After final test, someone marks each controller as passed with a small sticker, placed by hand. It goes on the bottom wall of the plastic case, which is smooth and nearly flat.

Measure x from the wall's centreline and z rearward from the case's front rim. Ventilation slots end at z = 25 mm, the back edge is at z = 41.5 mm, the serial label ends at x = 9.5 mm and the flat ends at about x = 24 mm. The sticker must leave all of these clear. The case then passes a door cutout with at least 1 mm to spare at this wall. Cabinet air reaches 55 °C and the mark must last for years. Allow for 20,000 a year.

The free field is about 14.5 x 16.5 mm. A disc 10 mm in diameter fits it with more than 2 mm to spare each way, which is enough for placing by eye. A disc also has no corner to lift and no edge that looks crooked beside the serial label.

White self-adhesive polyester, 0.1 mm thick, takes print or a pen, keeps its shape at 55 °C and uses up little of the 1 mm at the cutout. Paper would be cheaper but would not last as long in a damp cabinet. The discs are die cut from printed stock.

CAD program (build123d, mm):

```python
"""Inspection sticker, drawn about its own centre: z = 0 is the glued face, and z points away from the wall."""

from build123d import *

ON = (Align.CENTER, Align.CENTER, Align.MIN)
LABEL_T = 0.1
STICKER_D = 10

with BuildPart() as sticker:
    Cylinder(STICKER_D / 2, LABEL_T, align=ON)

result = sticker.part
```
